This is the fixed foot of a small robot arm; it holds the upright first joint. Origin: that axis at table level, x forward, mm.

- Table: M8 screws at (±78, ±78); 6 mm dowels at (88, 66) and (−88, −66).
- Reducer: Ø95 flange seated at z 161, Ø74 body below, twelve M3 on 84.
- Motor, 60 square, axis x −55.5, z 37 to 105. Its plate takes four M4 at x −46 and −20, y ±44, z 109.
- Turning shoulder, Ø192, from z 186; six M6 on a 120 circle are tightened from below. Its lug, radii 71 to 86.5 and 10° wide, hangs to z 177 and pushes the stop's dog onto the rubber at 172° of turn each way.
- Stop: a loose dog, radii 71.25 to 87.75, z 155.5 to 185.5, slides 11° each way from the rear onto rubber blocks centred at 35°, with 2.7 kN.
- Socket plate 115 × 107 × 4, centred at z 77, outer face x −191, six M4 at y ±52, z 31, 77, 123.
- Floor plate 179 square, corners rounded to 57.5, four M4 on 186.
- Torque 82 N m; tipping 107 N m.
- 400 a year.

The base must be a hollow shell with an inner deck, and the undercuts inside would be slow to mill. At 400 a year that means a cored sand casting in A356, milled where things seat.

The column is 180 across with 5 mm walls and flares to 192 under the shoulder. The motor's far face lies 55.5 + 30 = 85.5 from the axis, just outside the 85 inner radius, so the column opens into a rear box 130 wide. That box also carries the sockets.

An 8 mm deck holds the reducer. Four posts, 11 across, hang from it for the motor plate; they are slim enough for the deck to feed them. Six 12 mm holes let a key reach the shoulder's screws.

The dog runs in a milled trough. A cast abutment behind each rubber block takes the blow into deck and wall.

The foot is 190 square and 15 thick. Spot faces leave 12.5 under the bolt heads.

The part in CadQuery (millimetres):

```python
"""Base."""

import math
import cadquery as cq

DRAFT, WALL, STOCK, BLEND = 1.2, 5, 2, 8  # sand castings
SEAM = 1.35
LEAD = 0.5  # lead-in of bores and spigots
ZERO_NOTCH = (4, 12, 1.5)
TAP, PITCH = 4, 0.7  # the blind threads are all M4

# Strain wave reducer. Its flange seats on the deck, the output looks up and the input down.
J1_OD, J1_PCD, J1_SCREWS, J1_SCREW, J1_BODY = 95, 84, 12, 3, 74
FOOT, FOOT_HIGH, FOOT_CORNER, FOOT_HOLES, FOOT_HOLE = 190, 15, 10, 156, 8.5
PAD_LONG, PAD_HIGH, PAD_FACE = 94, 32, 95.5  # the datum pads, milled
FRONT_LONG, FRONT_HIGH, FRONT_FACE, FOOT_BLEND = 116, 9, 93, (4.5, 8)  # the datum face milled into the foot's front; width and radius of the column's blend
SPOT_FACE, FOOT_DOWEL, FOOT_DOWELS = (18, 2.5), 6, [(88, 66), (-88, -66)]  # the dowel holes are blind, in the underside
COLUMN, COLLAR, FLARE_FROM, FLARE_TO, BASE_HIGH = 180, 192, 122, 176, 185
BOX_WIDE, BOX_LOW, BOX_HIGH, BOX_BACK, BOX_ROUND = 130, 12, 142, -191, 8
BOX_MID = (BOX_LOW + BOX_HIGH) / 2
DECK_LOW, DECK_HIGH, J1_SEAT = 152, 160, 161
POSTS, POST, POST_END = [(x, y) for x in (-46, -20) for y in (-44, 44)], 11, 109  # carry the J1 motor plate
TRAY = 180
TRAY_CORNER = 58
TRAY_DEEP = 4
TRAY_SCREWS = 186
PANEL = (116, 108)
PANEL_WINDOW = (88, 86)
PANEL_SEAT = -187
PANEL_SCREWS = [(y, BOX_MID + z) for y in (-52, 52) for z in (-46, 0, 46)]
LUG_HALF = 5
TROUGH = (71, 88)
TROUGH_FLOOR = 155.5
TROUGH_CORNER = 4.25
DOG_HALF = 14
FENCE, FENCE_TOP, ABUTMENT = 67, 175, 6  # the trough's inner wall; it and the abutments are milled 2 clear of the lug and the screw heads
BUFFER_HALF = 10
J1_STOP, J1_SOLID = 172, 179  # the dog meets the buffer, and the trough's end
DOG_FLOAT, TROUGH_HALF = J1_STOP + LUG_HALF + DOG_HALF - 180, J1_SOLID + LUG_HALF + 2 * DOG_HALF - 180
BUFFER_AT = DOG_FLOAT + DOG_HALF + BUFFER_HALF
DISC_PCD = 120
CENTRE = [(0, 0)]


def tan(degrees):
    return math.tan(math.radians(degrees))


def polar(r, degrees):
    return r * math.cos(math.radians(degrees)), r * math.sin(math.radians(degrees))


def circle_of(pcd, count):
    return [polar(pcd / 2, 180 / count + 360 * k / count) for k in range(count)]


def outline(corners):
    """A sketch through corners (u, v) or (u, v, radius)."""
    sketch = cq.Sketch().polygon([c[:2] for c in [*corners, corners[0]]])
    for u, v, radius in (c for c in corners if len(c) > 2):
        sketch = sketch.vertices(cq.selectors.NearestToPointSelector((u, v, 0))).fillet(radius).reset()
    return sketch


def oblong(u0, u1, v0, v1, radius=0):
    return outline([(u, v, radius) if radius else (u, v) for u, v in ((u0, v0), (u1, v0), (u1, v1), (u0, v1))])


def sector(radii, first, last, z0, z1):
    """A piece of a ring, between two angles, from z0 up to z1."""
    (r0, r1), mid = radii, (first + last) / 2
    return (
        cq.Workplane("XY", origin=(0, 0, z0))
        .moveTo(*polar(r0, first))
        .lineTo(*polar(r1, first))
        .threePointArc(polar(r1, mid), polar(r1, last))
        .lineTo(*polar(r0, last))
        .threePointArc(polar(r0, mid), polar(r0, first))
        .close()
        .extrude(z1 - z0)
    )


def bow(radii, half, z0, z1):
    """A piece of a ring on -x, so many degrees to each side."""
    return sector(radii, 180 - half, 180 + half, z0, z1)


def parted(sketch, half):
    """A side outline (x, z), drafted both ways from the parting at y = 0."""
    return cq.Workplane("XZ").placeSketch(sketch).extrude(half, taper=DRAFT).mirror("XZ", union=True)


def boss(z0, z1, d, spots=CENTRE):
    """Upright cylinders from one level to another."""
    return cq.Workplane("XY", origin=(0, 0, z0)).pushPoints(spots).circle(d / 2).extrude(z1 - z0)


def turned(profile):
    """A half section (radius, level), turned about the z axis."""
    return cq.Workplane("XZ").placeSketch(outline(profile)).revolve(360, (0, 0, 0), (0, 1, 0))


def pocket(plane, floor, long, wide, corner, deep):
    """A rounded pocket's cutter, drawn from the middle of its floor."""
    return (
        cq.Workplane(plane, origin=floor)
        .sketch().rect(long, wide).vertices().fillet(corner).finalize()
        .extrude(deep)
    )


def drilled(plane, origin, spots, d, deep, drill, full):
    """Blind holes along the plane's normal: d to its depth, then the drill to its full depth and its tip."""
    tool = turned([
        (0, -1), (d / 2, -1), (d / 2, deep), (drill / 2, deep),
        (drill / 2, full), (0, full + drill / 2 * tan(20)),
    ]).val()
    return (
        cq.Workplane(plane, origin=origin)
        .pushPoints(spots)
        .eachpoint(lambda spot: tool.moved(spot), useLocalCoordinates=True)
    )


def tapped(plane, origin, spots, deep):
    return drilled(plane, origin, spots, TAP, deep, TAP - PITCH, deep + 3 * PITCH)


def column(inset, low, high):
    """The flared column."""
    r0, r1 = COLUMN / 2 - inset, COLLAR / 2 - inset
    return (
        cq.Workplane("XZ")
        .moveTo(r0, FLARE_FROM)
        .spline([(r1, FLARE_TO)], tangents=[(0, 1), (0, 1)], includeCurrent=True)
        .lineTo(r1, high)
        .lineTo(0, high)
        .lineTo(0, low)
        .lineTo(r0, low)
        .close()
        .revolve(360, (0, 0, 0), (0, 1, 0))
    )


def base_body():
    under = -STOCK - COLLAR / 2 * tan(DRAFT)
    half, end = FOOT / 2, FOOT / 2 + 1
    side = end - half * tan(DRAFT)
    foot = outline([
        (end, 0), (side, half, FOOT_CORNER), (-side, half, FOOT_CORNER),
        (-end, 0), (-side, -half, FOOT_CORNER), (side, -half, FOOT_CORNER),
    ])
    pad = PAD_LONG / 2 + 2
    pads = outline([(-pad, under - 1), (pad, under - 1), (pad, PAD_HIGH, 5), (-pad, PAD_HIGH, 5)])
    box = outline([(BOX_BACK, BOX_LOW, 3), (-40, BOX_LOW), (-40, BOX_HIGH), (BOX_BACK, BOX_HIGH, BOX_ROUND)])
    body = (
        cq.Workplane("XY", origin=(0, 0, under - 1)).placeSketch(foot).extrude(30)
        .intersect(parted(oblong(-FOOT, FOOT, under - 1, FOOT_HIGH), FOOT))
        .union(parted(pads, PAD_FACE + STOCK))
        .union(column(0, 0, BASE_HIGH + STOCK))
        .union(parted(box, BOX_WIDE / 2))
    )
    # where the rear box meets the column
    body = (
        body.edges()
        .filter(lambda e: e.Center().z > PAD_HIGH and -100 < e.Center().x < -50)
        .fillet(BLEND)
    )
    r, toe = COLUMN / 2, FOOT_HIGH - FOOT / 2 * tan(DRAFT)
    return (
        body
        .union(turned([(0, toe), (r + FOOT_BLEND[0], toe), (r, FOOT_HIGH + 1, FOOT_BLEND[1]), (r, PAD_HIGH - 5), (0, PAD_HIGH - 5)]))
        .intersect(parted(oblong(2 * BOX_BACK, FOOT, under, 2 * BASE_HIGH), FOOT))
    )


def base_core():
    """Column, rear box and the well above the deck, with a print at each opening."""
    low, high, half = BOX_LOW + WALL + 1, BOX_HIGH - WALL, BOX_WIDE / 2 - WALL
    window = oblong(BOX_BACK - 30, PANEL_SEAT + 15, BOX_MID - PANEL_WINDOW[1] / 2, BOX_MID + PANEL_WINDOW[1] / 2)
    core = (
        column(WALL, -30, BASE_HIGH + 30)
        .union(boss(BASE_HIGH + STOCK, BASE_HIGH + 30, COLLAR))
        .cut(boss(DECK_LOW, DECK_HIGH, COLLAR))
        .cut(boss(DECK_HIGH, J1_SEAT + STOCK, J1_OD + 8))
        .union(boss(DECK_LOW - 1, DECK_HIGH + 5, J1_BODY - 2 * STOCK))
        .union(parted(oblong(PANEL_SEAT + 10.5, -40, low, high, 5), half))
        .union(parted(window, PANEL_WINDOW[0] / 2))
        .cut(boss(POST_END - STOCK, DECK_LOW + 1, POST, POSTS))
    )
    guided, end = DOG_FLOAT + DOG_HALF + 2, BUFFER_AT + BUFFER_HALF
    for radii in ((FENCE - STOCK, TROUGH[0] + STOCK), (TROUGH[1] - STOCK, COLLAR / 2)):
        core = core.cut(bow(radii, guided, DECK_HIGH - 1, FENCE_TOP + STOCK))
    for first in (180 + end, 180 - end - ABUTMENT):
        core = core.cut(sector((FENCE + 1, COLLAR / 2), first, first + ABUTMENT, DECK_HIGH - 1, FENCE_TOP + STOCK))
    return core.cut(bow((FENCE, COLLAR / 2), TROUGH_HALF + 4, TROUGH_FLOOR - WALL - 1, DECK_LOW + 1))


BOLTS = circle_of(FOOT_HOLES * math.sqrt(2), 4)

part = base_body().cut(base_core())

# foot, bottom plate seat and motor posts
part = (
    part
    .cut(cq.Workplane("XY").rect(800, 800).extrude(-50))
    .cut(pocket("XY", (0, 0, TRAY_DEEP), TRAY, TRAY, TRAY_CORNER, -20))
    .cut(boss(0, POST_END, POST + 5, POSTS))
)

# datum pads and front datum
part = (
    part
    .cut(
        cq.Workplane("XY", origin=(0, 0, PAD_HIGH + 1.5))
        .pushPoints([(0, PAD_FACE + 20), (0, -PAD_FACE - 20)])
        .rect(500, 40)
        .extrude(-60)
    )
    .cut(pocket("XY", (FRONT_FACE + 7, 0, FRONT_HIGH), 14, FRONT_LONG, 6.25, -20))
)

# foot holes with their bolt seats, dowel holes, bottom plate and motor plate
part = (
    part
    .cut(boss(-1, FOOT_HIGH + 0.5, FOOT_HOLE, BOLTS))
    .cut(boss(FOOT_HIGH - SPOT_FACE[1], FOOT_HIGH + 5, SPOT_FACE[0], BOLTS))
    .cut(drilled("XY", (0, 0, 0), FOOT_DOWELS, FOOT_DOWEL, 9, FOOT_DOWEL - 0.2, 10))
    .cut(tapped("XY", (0, 0, TRAY_DEEP), circle_of(TRAY_SCREWS, 4), 5.7))
    .cut(tapped("XY", (0, 0, POST_END), POSTS, 10))
)

# rim, fence and abutments, reducer seat and bore
bore = J1_BODY / 2
part = (
    part
    .cut(cq.Workplane("XY", origin=(0, 0, BASE_HIGH)).rect(800, 800).extrude(50))
    .cut(boss(FENCE_TOP, BASE_HIGH + 10, COLLAR - 2 * WALL - 1))
    .cut(boss(J1_SEAT, BASE_HIGH + 10, 2 * FENCE))
    .cut(turned([
        (0, DECK_LOW - 1), (bore, DECK_LOW - 1), (bore, J1_SEAT - LEAD),
        (bore + 2 * LEAD, J1_SEAT + LEAD), (0, J1_SEAT + LEAD),
    ]))
)

# dog's trough, zero notch, reducer screws and key holes
part = (
    part
    .cut(bow(TROUGH, TROUGH_HALF, TROUGH_FLOOR, BASE_HIGH + 10).edges("|Z").fillet(TROUGH_CORNER))
    .cut(pocket("XY", (0, (COLLAR - WALL) / 2, BASE_HIGH - 2), *ZERO_NOTCH, 10))
    .cut(boss(DECK_LOW - 0.5, J1_SEAT + 4, J1_SCREW, circle_of(J1_PCD, J1_SCREWS)))
    .cut(boss(DECK_LOW - 0.5, DECK_HIGH + 4, 12, circle_of(DISC_PCD, 6)))
)

# connector plate seat, gasket seat and connector plate screws
part = (
    part
    .cut(pocket("YZ", (PANEL_SEAT, 0, BOX_MID), *PANEL, 8, -20))
    .cut(pocket("YZ", (PANEL_SEAT + SEAM, 0, BOX_MID), PANEL_WINDOW[0] + 9, PANEL_WINDOW[1] + 9, 4.5, -20))
    .cut(tapped("YZ", (PANEL_SEAT, 0, 0), PANEL_SCREWS, 7.2))
)

result = part
```
